Two levers, one on each side of a vacuum chamber, raise its lid. Design the bar that joins their ends: it is what the operator grips, and it makes both levers swing together.

The levers' inner faces are 528.7 mm apart. Each lever is 8 thick, and 25 wide with a rounded end where the bar meets it. Only the left lever has a latch, a pin that locks it to the lid, shut or raised. The bar's axis runs 118 from the levers' pivots. With the lid shut it lies 42 above the lid's top, and a gloved hand has to fit between. At the top of the swing a gas panel is 43 above the axis.

People will heave with 250 N anywhere along the bar, including right at one end. Lifting the lid should take no more than 50 N in all, and the bar's own weight is part of that. Clean room air, 15 to 40 °C; 12 a year.

A solid round bar, 25 across, matches the width of the levers' ends and leaves nearly 30 for fingers above the lid. In 6061-T6 it weighs 0.70 kg, so it costs at most 7 of the 50 N.

With 250 N in the middle, the bending moment is 250 x 529/4 = 33 N m. On a section modulus of 1534 mm³ that makes 22 MPa, and the bar bows by about 0.6.

A heave at one end is the harder case for the joints. At the right end, with the latch still in, nearly all of its 250 x 118 = 29.5 N m must pass along the bar as twist to reach the left lever. One central screw would hold that by friction alone, so each end has two M5 threads, 13 apart, which share it as a couple of 29.5/0.013 = 2.3 kN. On an M5's 14.2 mm² that is 160 MPa of shear, and a stainless screw of class 70 yields at about 260. The screws enter by 12, over twice their diameter, because the thread is in aluminium.

It is turned, then drilled and tapped.

The part in CadQuery (millimetres):

```python
"""Handle bar."""

import cadquery as cq

PITCH = {2: 0.4, 3: 0.5, 4: 0.7, 5: 0.8, 6: 1, 8: 1.25}
CORE = {2: 1.6, 3: 2.5, 4: 3.3, 5: 4.2, 6: 5, 8: 6.8}
THREAD_PAST, CORE_PAST = 1.5, 3.5  # pitches that a blind thread and its core hole run past the screw
EDGE = 0.5
BODY_W = 524
SLIDE_T = 12.7
LINK_T = 8
LINK_GAP = (SLIDE_T - LINK_T) / 2
BAR_D, BAR_SCREW_PITCH, BAR_SCREW_GRIP = 25, 13, 12
BAR_L = BODY_W + 2 * LINK_GAP


def row(pitch, count):
    return [pitch * (k - (count - 1) / 2) for k in range(count)]


BAR_SCREWS = [(x, 0) for x in row(BAR_SCREW_PITCH, 2)]


def drill(body, end, holes, diameter, depth):
    return body.faces(end).workplane().pushPoints(holes).hole(diameter, depth)


def tap(body, end, holes, size, grip):
    """A blind tapped hole for a screw that enters by grip; the core hole runs on past the thread."""
    body = drill(body, end, holes, size, grip + THREAD_PAST * PITCH[size])
    return drill(body, end, holes, CORE[size], grip + CORE_PAST * PITCH[size])


diameter = BAR_D
length = BAR_L
size = 5
grip = BAR_SCREW_GRIP
holes = BAR_SCREWS

bar = cq.Workplane("XY").cylinder(length, diameter / 2).edges("%CIRCLE").chamfer(EDGE)
for end in (">Z", "<Z"):
    bar = tap(bar, end, holes, size, grip)

result = bar
```
